The column oven of a chromatograph is built on an open chassis with a left wall, a back, a top flange and a floor. Please close its right side and top with one removable cover.

Origin: the chassis's lower left rear corner, outside; x right, y forward, z up.

- Chassis top face: z 552 mm. The chassis ends at x 151.5. Its back wall is 1.5 thick and ends at z 548.
- M3 nuts in the back at x 143, z 72 and 492; in the floor at x 143, y 64 and 254.
- Oven door: its right side is at x 154, to be met flush. Its rim is at y 319.5, and the oven's front plate is at y 309.
- Below z 144 there is an open bay, whose front should end in a safe edge near y 304.
- Foam on the oven reaches x 131.5.

The cover must come off sideways with the oven in place. It carries only hands and wiping, in a lab with solvent splashes. 2,000 a year.

A cover that comes off sideways may have flanges on the top, back, floor and front, as long as all of them point left. One blank of 1 mm DC01 gives that: laser cut, bent and powder coated against splashes.

The side's outer face is at x = 154, in line with the door. The top runs left as far as the chassis does, resting on its top face. The back wall stops 4 lower, so from a top that ended at y = 2, just inside that wall, a splash would drip into the heater. The top therefore runs on to y = -1 and turns down by 10 behind the back, from x = 0 to 151, which laps the wall by 5. The side's back flange ends at z = 540 to make room. This lip points down, but it lies along the back and still slides off sideways. Where the bends meet at the right, a corner 3 wide and 13 high stays open; a drop that enters there runs down inside the side's rear bend and out at the foot. Flanges 17 wide turn in behind the back and under the floor, and two 3.4 holes in each meet the chassis nuts. All four screws are out of sight from the front.

Above the bay the side reaches forward to y = 314, between the oven's front plate and the door's rim, so it hides the plate's edge without touching the door. At the open bay it stops at y = 304 and turns in by 17, so the hand meets a bend and not a cut edge. That flange also has two 4 mm holes.

About 21 of air is left between foam and side.

CAD program (CadQuery, mm):

```python
"""Heater hood. The brief's origin, the chassis's lower left rear corner, lies at (448, 444, 28) here, and y runs backward, not forward."""

import cadquery as cq


def grid(us, vs):
    return [(u, v) for u in us for v in vs]


SKIN = 1.0  # outer panels
M3 = 3.4
HEATER_X, HEATER_Y, HEATER_Z = (448, 602), (130, 445), (28, 581)
SHELF = 172
BAY_FACE = 140
BAY_FLANGE, BAY_HOLES = 17, grid((591,), (72, 160))
REAR_LIP = 10  # the top turns down so far behind the chassis's back, and sheds splashes there


def folded(workplane, path, length, t=SKIN):
    """Sheet bent once along a path, with an inside radius of one thickness; the path is the face outside the bend."""
    start, corner, end = (cq.Vector(*p) for p in path)
    a, b = (start - corner).normalized(), (end - corner).normalized()
    inner = corner + (a + b) * t

    def xy(p):
        return p.x, p.y

    return (
        workplane.moveTo(*xy(start))
        .lineTo(*xy(corner + a * (2 * t)))
        .tangentArcPoint(xy(corner + b * (2 * t)), relative=False)
        .lineTo(*xy(end))
        .lineTo(*xy(end + a * t))
        .lineTo(*xy(inner + b * t))
        .tangentArcPoint(xy(inner + a * t), relative=False)
        .lineTo(*xy(start + b * t))
        .close()
        .extrude(length)
    )


HOOD_BACK_SCREWS = grid((HEATER_X[1] - 11,), (100, 520))
HOOD_FOOT_SCREWS = grid((HEATER_X[1] - 11,), (190, 380))

x, (front, back), low, high = HEATER_X[1], HEATER_Y, HEATER_Z[0] - SKIN, HEATER_Z[1]
lip = x - BAY_FLANGE

# XZ workplanes face the front, so their extrusions start at the back
across = cq.Workplane("XZ", origin=(0, back - 3, 0))
along = cq.Workplane("YZ", origin=(HEATER_X[0], 0, 0))
upward = cq.Workplane("XY", origin=(0, 0, low + 3))

top = folded(across, [(x, SHELF), (x, high), (HEATER_X[0], high)], back - 3 - front)
foot = folded(across, [(x, SHELF), (x, low), (lip, low)], back - 3 - (BAY_FACE + 3))
rear_lip = folded(along, [(back - 20, high), (back, high), (back, high - REAR_LIP)], x - 3 - HEATER_X[0])
back_flange = folded(upward, [(x, BAY_FACE + 3), (x, back), (lip, back)], high - REAR_LIP - 3 - (low + 3))
bay_flange = folded(upward, [(x, BAY_FACE + 20), (x, BAY_FACE), (lip, BAY_FACE)], SHELF - 3 - (low + 3))

bay_holes = (
    cq.Workplane("XZ", origin=(0, BAY_FACE + SKIN, 0)).pushPoints(BAY_HOLES).circle(4 / 2).extrude(SKIN)
)
back_holes = cq.Workplane("XZ", origin=(0, back, 0)).pushPoints(HOOD_BACK_SCREWS).circle(M3 / 2).extrude(8)
foot_holes = cq.Workplane("XY", origin=(0, 0, low)).pushPoints(HOOD_FOOT_SCREWS).circle(M3 / 2).extrude(8)

hood = (
    top.union(foot)
    .union(rear_lip)
    .union(back_flange)
    .union(bay_flange)
    .cut(bay_holes)
    .cut(back_holes)
    .cut(foot_holes)
)

result = hood
```
